As the pump of a spray drone empties the tank, air has to follow through each filler cap. A small bought valve lets it in and keeps liquid from splashing out. This part holds the valve in the cap, and also keeps the cap's strap on.
- Heights from the cap's flat top, on its axis.
- Cap: a plain hole of 10 mm through 3.5 mm of polypropylene; flat out to 39 mm across.
- Strap: an eye 1.5 mm thick, 12 mm in bore and 31 outside, lying on the cap. It must turn freely.
- Valve: soft duckbill, flange 6.2 mm across and 1 thick, body 4.6 mm, 8 mm long in all, lips pointing into the tank.
- Air: 2.5 L/min, with little suction.
- Fitted by hand, without tools or adhesive.
- Sun and pesticides.
- 4,000 a year.

Pushing in by hand, sealing and staying put all call for something soft, so the plug is injection-moulded in TPE as one button.

Its neck is 10.4 mm across in the 10 mm hole and seals by that squeeze. Below the cap a bead of 11.6 mm snaps out and holds it, with a tapered end to start it. Above, a shoulder of 11.4 mm rests on the cap and keeps the 27 mm head 1.8 mm up. The strap's eye is 1.5 mm thick, so it turns with 0.3 mm to spare, and the head is too wide for its 12 mm bore.

The valve goes in from below. Its 6.2 mm flange grips in a bore of 5.4 mm under the head, and the bore runs on past the lips to shield them.

Air enters by a 2 mm hole in the head. At 2.5 L/min it moves at 13 m/s, which costs about 0.3 kPa. The soft bead strips out of the cavity, so the mould needs no slides.

CAD program (OpenSCAD, mm):

```openscad
// Vent plug. Buttons the strap's eye to the cap, and holds the valve that lets air into the tank; z = 0 is the top of the cap.

$fn = 96;

CAP_TOP = 3.5;
VENT_HOLE = 10;
STRAP_T = 1.5;
VENT_HEAD_D = 27;
VENT_SEAT = STRAP_T + 0.3;

r = VENT_HOLE / 2;
head = VENT_HEAD_D / 2;
seat = VENT_SEAT;

module plug() {
    rotate_extrude()
        polygon([
            [1, seat + 3], [head - 1, seat + 3], [head - 0.05, seat + 2], [head, seat],
            [r + 0.7, seat], [r + 0.7, 0], [r + 0.2, 0], [r + 0.2, -CAP_TOP],
            [r + 0.8, -CAP_TOP - 0.2], [r - 0.6, -CAP_TOP - 3.5], [r - 2, -CAP_TOP - 3.5],
            [r - 2.3, seat], [1, seat + 0.5]
        ]);
}

plug();
```
